An air conditioner is bolted to the outside of a control cabinet, whose wall is cut open behind it. A gasket between the two keeps rain and dust out of the cabinet, to IP54. This part is the gasket's horizontal member.
- It runs between two upright gasket strips, 25 mm wide, whose inner edges are 520 mm apart. No gap may remain at the corners.
- Metal stops hold the unit's back 4 mm from the cabinet wall when the bolts are tight.
- The same piece serves at three heights, centred 39, 400 and 1287.5 mm above the unit's underside.
- At the top it must also cover the seam between rear panel and roof, 1.5 mm below the unit's upper edge at 1300 mm.
- Screw heads reach up to 19 mm and down to 424 mm above the underside.
- It must stay in place while one fitter hangs the unit.
- 1200 a year, for use at -5 to 45 °C.

Foam 6 mm thick is squeezed to the 4 mm that the stops allow. That third of its thickness takes up waves in the cabinet's sheet, and the stops keep the bolts from crushing it further.

The bar is 523 ± 1 mm long, 2 to 4 mm more than the space between the uprights, so that its ends press against them. At 520 mm they would only just touch, and a bar cut 1 mm short would leave a gap of 1 mm for the rain, which the squeeze to 4 mm does not surely close. Both ends are stuck down first, against the uprights, and the middle is then pressed flat. The corners are cut square, as rounded ones would open the joints at their edges. Its width of 25 mm matches theirs, so it can be cut from the same strip. At the top position it then covers 1275 to 1300 mm, and so lies across the roof seam. At the other two it passes the screw heads with about 7.5 mm to spare at the bottom and 11.5 mm in the middle.

Self-adhesive strip needs only cutting to length, with no die, and it holds itself on the rear panel while the unit is being hung. A plain rectangle without holes lets one piece fit all three places.

The part in CadQuery (millimetres):

```python
"""Gasket bar, before it is squeezed.

It is drawn lying flat: x runs along it, y up the unit and z through the foam. The origin is the middle of one face, not the unit's underside.
"""

import cadquery as cq

WIDTH = 570
FOAM = 6
GASKET_WIDTH = 25  # at the top position it reaches the unit's upper edge, and so covers the roof seam as well
OVERLENGTH = 3  # within 1; it presses the bar's ends against the uprights
size = (WIDTH - 2 * GASKET_WIDTH + OVERLENGTH, GASKET_WIDTH, FOAM)

result = (
    cq.Workplane("XY")
    .box(*size, centered=(True, True, False))
)
```
